Background: a plunger pump tops up the water in a pressurised separator. The two stand apart in a crowded plant room, and this line joins them.

- Start: the tube's seat in the elbow on top of the pump, open to the rear.
- End: a seat 185 mm to the right, 440 mm further forward and 192 mm higher, also open to the rear.
- Both are ferrule fittings for 10 mm tube. Nuts are 15 mm long and end 12 mm beyond the seat.
- A cooler 89 mm across stands 95 mm right of the start and 460 mm forward of it, and is taller than the end seat.
- The door frame begins 130 mm behind the start.
- 0.5 L/min of pure water at up to 50 bar.
- The separator holds oxygen at 40 bar, and the water carries into it whatever is left in the tube, which must therefore be clean for oxygen service.
- 40 a year, removable through the rear doors with both fittings left in place.
- The one former for this size bends to a centre-line radius of 25 mm.

From the pump the line runs 60 mm to the rear, 192 mm up, 185 mm to the right and then 500 mm forward into the separator's fitting. Three right-angle bends do it, all on the one 25 mm former.

Going to the rear first lets both ends point the same way, so the whole line pulls back through the doors once its nuts are undone. The back of the tube is 65 mm behind the pump's seat, half the way to the door frame. The long leg passes the cooler with about 40 mm to spare.

The first leg keeps 35 mm straight before its bend. The fitting takes 12 mm, and 23 mm is left for sliding back the 15 mm nut.

The tube is 10 x 1 in 316L, CNC-bent, degreased for oxygen service and passivated, so that it gives no rust to the pure water and no bending oil to the separator, where oil could catch fire in the oxygen. Its ends stay capped until it is fitted. At 50 bar its hoop stress is 5 x 8 / 2 = 20 MPa. Water moves at only 0.17 m/s through the 8 mm bore.

CAD program (FreeCAD, mm):

```python
"""Makeup tube."""

import FreeCAD as App
import Part
from FreeCAD import Vector

X, Y, Z = Vector(1, 0, 0), Vector(0, 1, 0), Vector(0, 0, 1)

BASE_Z = 150
TUBE = 40
GAS = 10  # tube diameters
TUBE_WALLS, BEND_RADIUS = {GAS: 1}, {GAS: 25}
ELBOW_RISE, ELBOW_SEAT = 20, 20
INLINE = {"Check valve": 45}  # face to face
PANEL_Y = 540
STANDOFF = 110
PLANT_Y = PANEL_Y + STANDOFF
PUMP_PLATE_T = 8
PUMP_FLOOR_Z = BASE_Z + 2 * TUBE + PUMP_PLATE_T
DOSER_HEIGHT = 135
DOSER_HEAD = 50
DOSER_AT = Vector(640, 1090, PUMP_FLOOR_Z + DOSER_HEIGHT)  # middle of the make-up pump's head


def jumper_path(start, end, level, bends):
    corners = [(start.x, start.z), *bends, (end.x, end.z)]
    return [start, *(Vector(x, level, z) for x, z in corners), end]


def filleted_path(points, radius):
    """The centre line, with its square corners rounded."""
    edges = []
    last = points[0]
    for before, corner, after in zip(points, points[1:], points[2:]):
        back = (before - corner).normalize()
        ahead = (after - corner).normalize()
        first, end = corner + back * radius, corner + ahead * radius
        centre = corner + (back + ahead) * radius
        middle = centre - (back + ahead).normalize() * radius
        edges.append(Part.LineSegment(last, first).toShape())
        edges.append(Part.Arc(first, middle, end).toShape())
        last = end
    edges.append(Part.LineSegment(last, points[-1]).toShape())
    return Part.Wire(edges)


def swept_tube(path, d):
    first = path.Edges[0]
    origin = first.valueAt(first.FirstParameter)
    way = first.tangentAt(first.FirstParameter)
    outside, bore = (
        path.makePipeShell([Part.Wire(Part.Circle(origin, way, r).toShape())], True, False)
        for r in (d / 2, d / 2 - TUBE_WALLS[d])
    )
    return outside.cut(bore)


d = GAS
separator_port = Vector(880, PLANT_Y, 700) - X * 55  # in the oxygen separator's bottom head
start = DOSER_AT + Z * (DOSER_HEAD + ELBOW_RISE) + Y * ELBOW_SEAT
end = separator_port - Z * (INLINE["Check valve"] + ELBOW_RISE) + Y * ELBOW_SEAT

points = jumper_path(start, end, 1170, ((DOSER_AT.x, 635),))
points = [p - points[0] for p in points]
path = filleted_path(points, BEND_RADIUS[d])

result = swept_tube(path, d)
Part.show(result)
```
